Design the ring scale on which a rotary table's operator reads minutes of arc. Distances are from the front of the fixed vernier collar behind it.

- One turn of the crank moves the table 3 degrees.
- Vernier: on a 138 mm rim, with lines that divide one minute into six. It is read from above.
- Seat: a steel collar turning with the crank, 89.96 mm outside, from 3 to 22 mm. An 8 mm set-screw hole in it is centred at 9 mm.
- In front, a fixed flange begins at 23.3 mm.
- Zeroing: the operator loosens the ring by hand, turns it to any position and locks it with an M6 thumb screw whose tip is 4.6 mm across.
- It must stay legible under coolant, oil and wiping.
- Yearly need: 120.

Three degrees a turn is 180 minutes, so the ring carries 180 lines, one a minute. At 138 mm, flush with the vernier, they stand π × 138 / 180 = 2.4 mm apart, wide enough to read by eye. Every fifth and tenth line is longer. Without numbers, the operator can't tell the zero from the 17 other longest lines and has to count. So the tens are numbered from 0 to 170, in engraved figures 3 mm high, 6 to 9 mm from the vernier collar. They stand upright for an operator at the crank, and count up as it turns clockwise.

I turn it from C45 tube, which saves boring out a 90 mm core. The lines and figures are cut 0.15 mm deep and the surface satin chromed, so it resists coolant and doesn't glare. The outer edges have only a 0.2 mm chamfer, which keeps the line ends close to the vernier.

The bore is 90 mm, 0.04 mm over its seat. Locked to one side, the ring shifts by 0.02 mm, or half a second on the scale.

The ring is 22.7 mm long and leaves 0.3 mm at each face, so its neighbours keep it in place while it is loose. The M6 thread lies 15.5 mm from the vernier collar: clear of the lines and figures, and with the screw's tip 0.2 mm beside the set-screw hole. If the ring is locked while it touches the vernier collar, the tip reaches 0.1 mm over the hole's edge; nearly all of it still bears on the seat.

The part in CadQuery (millimetres):

```python
"""Dial. z runs along its axis, away from the vernier collar, whose front is at z = 256."""

from math import cos, degrees, radians, sin, tan
import cadquery as cq

TICK_LENGTHS = (2.5, 3.6, 4.8)
LINE_DEPTH, LINE_ANGLE = 0.15, 60  # the fine lines that are read against a vernier
SLEEVE_END = 256
LOCK_D = 90
DIAL_D = 138
DIAL_Y = (SLEEVE_END + 0.3, 279)
DIAL_TICKS = 180
DIAL_SCREW_Y = 271.5
DIAL_SCREW_D = 6
FIGURE_Y = SLEEVE_END + 7.5  # middle of the numbers, between the lines and the thumb screw
FIGURE_W, FIGURE_H, FIGURE_PITCH, STROKE_W = 1.8, 3, 2.4, 0.4
STROKES = {"a": (-1, 1, 1, 1), "b": (1, 0, 1, 1), "c": (1, -1, 1, 0), "d": (-1, -1, 1, -1),
           "e": (-1, -1, -1, 0), "f": (-1, 0, -1, 1), "g": (-1, 0, 1, 0), "i": (0, -1, 0, 1)}  # start and end, from a figure's middle
FIGURES = ("abcdef", "i", "abdeg", "abcdg", "bcfg", "acdfg", "acdefg", "abc", "abcdefg", "abcdfg")  # strokes of 0 to 9


def polar(r, angle):
    return (r * cos(radians(angle)), r * sin(radians(angle)))


def scale_marks(count, step, first=0):
    """Angle and length of each tick; every fifth and tenth is longer."""
    return [(first + k * step, TICK_LENGTHS[(k % 5 == 0) + (k % 10 == 0)]) for k in range(count)]


def vee(r, angle):
    """Section of a fine line on a rim."""
    half = degrees(2 * LINE_DEPTH * tan(radians(LINE_ANGLE / 2)) / r)
    return [polar(r - LINE_DEPTH, angle), polar(r + LINE_DEPTH, angle - half), polar(r + LINE_DEPTH, angle + half)]


def scribe(body, r, z, marks):
    """Fine lines on a rim of radius r, from z along the axis."""
    for length in TICK_LENGTHS:
        lines = cq.Workplane("XY", origin=(0, 0, z))
        for angle, mark_length in marks:
            if mark_length == length:
                lines = lines.polyline(vee(r, angle)).close()
        body = body.cut(lines.extrude(length))
    return body


def number(body, r, z, marks):
    """Engraves the number of every tenth line on a rim of radius r, with its middle at z and its top toward the lines."""
    w, h = FIGURE_W - STROKE_W, FIGURE_H - STROKE_W
    strokes = []
    for k in range(0, len(marks), 10):
        figures = str(k)
        for place, figure in enumerate(figures):
            angle = marks[k][0] - degrees((place - (len(figures) - 1) / 2) * FIGURE_PITCH / r)
            plane = cq.Plane((*polar(r, angle), z), (*polar(1, angle - 90), 0), (*polar(1, angle), 0))
            for x0, y0, x1, y1 in [STROKES[s] for s in FIGURES[int(figure)]]:
                stroke = cq.Workplane(plane).pushPoints([((x0 + x1) * w / 4, (y0 + y1) * h / 4)])
                strokes.append(stroke.box((x1 - x0) * w / 2 + STROKE_W, (y1 - y0) * h / 2 + STROKE_W, 2 * LINE_DEPTH).val())
    return body.cut(cq.Workplane().newObject(strokes))


DIAL_MARKS = scale_marks(DIAL_TICKS, 360 / DIAL_TICKS, 90)

# Ring with chamfered rims and bore mouths
dial = (
    cq.Workplane("XY", origin=(0, 0, DIAL_Y[0]))
    .circle(DIAL_D / 2)
    .extrude(DIAL_Y[1] - DIAL_Y[0])
    .edges("%CIRCLE")
    .chamfer(0.2)
    .faces(">Z")
    .workplane()
    .hole(LOCK_D)
    .edges(cq.selectors.RadiusNthSelector(0))
    .chamfer(0.5)
)

# Thumb screw
thumb_screw = (
    cq.Workplane("YZ", origin=(DIAL_D / 2, 0, DIAL_SCREW_Y))
    .circle(DIAL_SCREW_D / 2)
    .extrude(-((DIAL_D - LOCK_D) / 2 + 1))
)
dial = dial.cut(thumb_screw)

dial = number(dial, DIAL_D / 2, FIGURE_Y, DIAL_MARKS)
result = scribe(dial, DIAL_D / 2, DIAL_Y[0], DIAL_MARKS)
```
